This part fixes a laboratory clamp to an upright stand rod and carries the clamp's swivelling stud.

- Datum: the end face toward the clamp, and the stud's axis square to it.
- An M6 stud enters this face by 11.5 mm. It must be able to turn in one more turn (1 mm) without bottoming.
- A lock nut with an 11.5 mm hub bears on the same face, tightened to 1 N m.
- An M6 thumb screw, threaded for 37 mm from its flat tip, clamps the rod from the far end. Pupils force it to 1 N m, about 833 N.
- The rod is 12, 12.7 or 16 mm, square to the stud's axis, and must enter from the side.
- The clamp hangs 5 N at 82 mm outside the datum face.
- Mass at most 50 g.
- Wiped with water or 70% ethanol.
- The saw holds no slice under 31 mm.
- 20,000 a year.

Side entry calls for an open hook, and a hook of one constant section can be extruded. I choose 6061-T6: the part weighs 44 g, where zinc would weigh 109 g.

The rod sits in a 100° V, and the mouth is about 22.7 mm wide, so a 16 mm rod passes. The hook's back is 7.5 mm thick and the part 19 mm high. At 833 N, bending is 833 × 13.75 / 178 = 64 MPa, with 6 MPa of direct pull; a 5 mm radius eases the inner corner by the leg.

Slices are sawn at 31 mm and faced to 19, because the full height would weigh over 70 g. Both M6 threads lie on one axis and are drilled from the ends. The stud's thread is 15 mm deep, in a hole drilled to 19 mm plus its point, which leaves 4.5 mm of metal before the V. Countersinks of 7 mm lead the screws in.

CAD program (CadQuery, mm):

```python
"""Boss head."""

from math import radians, tan
import cadquery as cq

M6, M6_PITCH = 6, 1
BOSS_LENGTH, BOSS_HEIGHT, LEG, LEG_R = 61.5, 19, 7, 3
BLOCK_HALF, BLOCK_R = 9.3, 3.5
SHOULDER_X, SHOULDER_ANGLE, SHOULDER_R = 21, 41, 11
HOOK_Y, HOOK_R = 17.5, 12
THROAT_Y, THROAT_R, HEEL_R, EDGE_R = 10, 5, 3, 0.8
VEE_X, VEE_FLAT, VEE_ANGLE = 25, 2.5, 100  # seat for the stand rod, 12 to 16 mm across
SOCKET_THREAD, SOCKET_DEPTH, COUNTERSINK_D = 15, 19, 7


def rounded_prism(corners, height):
    """A prism, centred on XY, from (x, y, corner radius)."""
    prism = cq.Workplane("XY").polyline([(x, y) for x, y, _ in corners]).close().extrude(height / 2, both=True)
    for x, y, r in corners:
        prism = prism.edges("|Z").edges(cq.selectors.NearestToPointSelector((x, y, 0))).fillet(r)
    return prism


def boss_section():
    flank = tan(radians(90 - VEE_ANGLE / 2))
    throat_x = BOSS_LENGTH - LEG
    return [
        (0, -BLOCK_HALF, BLOCK_R), (VEE_X + (BLOCK_HALF - VEE_FLAT / 2) * flank, -BLOCK_HALF, EDGE_R),
        (VEE_X, -VEE_FLAT / 2, EDGE_R), (VEE_X, VEE_FLAT / 2, EDGE_R), (VEE_X + (THROAT_Y - VEE_FLAT / 2) * flank, THROAT_Y, HEEL_R),
        (throat_x, THROAT_Y, THROAT_R), (throat_x, -BLOCK_HALF, LEG_R), (BOSS_LENGTH, -BLOCK_HALF, LEG_R), (BOSS_LENGTH, HOOK_Y, HOOK_R),
        (SHOULDER_X + (HOOK_Y - BLOCK_HALF) / tan(radians(SHOULDER_ANGLE)), HOOK_Y, SHOULDER_R),
        (SHOULDER_X, BLOCK_HALF, EDGE_R), (0, BLOCK_HALF, BLOCK_R)]


core, lead = (M6 - M6_PITCH) / 2, (COUNTERSINK_D - M6) / 2
boss = rounded_prism(boss_section(), BOSS_HEIGHT)

# the stud's tapped socket, and the thumb screw's thread
socket = (
    cq.Workplane("XY")
    .polyline([(0, 0), (SOCKET_DEPTH + core / tan(radians(59)), 0), (SOCKET_DEPTH, core), (SOCKET_THREAD, core),
               (SOCKET_THREAD, M6 / 2), (lead, M6 / 2), (0, COUNTERSINK_D / 2)])
    .close()
    .revolve(360, (0, 0, 0), (1, 0, 0))
)
thumb_screw = (
    cq.Workplane("XY")
    .polyline([(BOSS_LENGTH - LEG, 0), (BOSS_LENGTH, 0), (BOSS_LENGTH, COUNTERSINK_D / 2),
               (BOSS_LENGTH - lead, M6 / 2), (BOSS_LENGTH - LEG, M6 / 2)])
    .close()
    .revolve(360, (0, 0, 0), (1, 0, 0))
)

result = boss.cut(socket).cut(thumb_screw)
```
